Top or bottom member of the drop gate that closes each end of a cargo box; the same piece should serve in both places. 800 a year.

The gate frame covers the box's full outside width of 872 mm. Its side members are steel box tube, 40 mm wide and 20 mm deep, flush with the frame's outer edges, and a centre upright of the same tube meets the rail at mid-length. A steel skin is welded on the inner face.

At the top, two toggle clamps pull on hooks 421 mm either side of the middle. At the bottom, two hinges sit 208 mm either side. When the loaded machine stands on a 20 degree slope, 660 kg leans on the gate with 2.2 kN, and half of that reaches each rail as a spread load. The gate lives outdoors and gets hosed.

I stay with the side members' section, 40 x 20 mm box tube, so that all faces lie flush under the skin. S235 with a 1.2 mm wall is enough. The worst case is the top rail, held only at its clamps: 1110 N spread over 842 mm gives 117 N m. Laid with its 20 mm depth in the direction of the push, the tube has about 920 mm³, so it works at 127 MPa, without counting skin or upright.

Both ends are sawn at 45 degrees, 872 mm over the long edge and 792 over the short one. With mitres no tube end stays open at the corners, so hosed water has no way in there once they are welded. The rail has no holes, and turned over it serves at top or bottom. It is powder coated with the welded gate.

CAD program (build123d, mm):

```python
"""Gate rail."""

from collections import namedtuple
from build123d import *

Cut = namedtuple("Cut", "w h wall length start end", defaults=(0, 0))  # a sawn box tube and the mitres of its ends
THIN = 1
BED_Y = 405
BOX_TUBE = 30
BOX_IN_Y = BED_Y + THIN
BOX_OUT_Y = BOX_IN_Y + BOX_TUBE
GATE_W = 40
GATE_T = 20
GATE_RAIL = Cut(GATE_W, GATE_T, 1.2, 2 * BOX_OUT_Y - GATE_W, -45, 45)
UP = (Align.CENTER, Align.CENTER, Align.MIN)
cut = GATE_RAIL
holes = ()

over = cut.w * 2
with BuildPart() as tube:
    with BuildSketch(Plane.XY.offset(-over)):
        RectangleRounded(cut.w, cut.h, 2 * cut.wall)
        RectangleRounded(cut.w - 2 * cut.wall, cut.h - 2 * cut.wall, cut.wall, mode=Mode.SUBTRACT)
    extrude(amount=cut.length + 2 * over)
    split(bisect_by=Plane.XY.rotated((0, -cut.start, 0)))
    split(bisect_by=Plane((0, 0, cut.length), z_dir=Plane.XY.rotated((0, -cut.end, 0)).z_dir), keep=Keep.BOTTOM)
    for point, way, d, depth in holes:
        with Locations(Plane(point, z_dir=way)):
            Cylinder(d / 2, depth, align=UP, mode=Mode.SUBTRACT)

result = tube.part
```
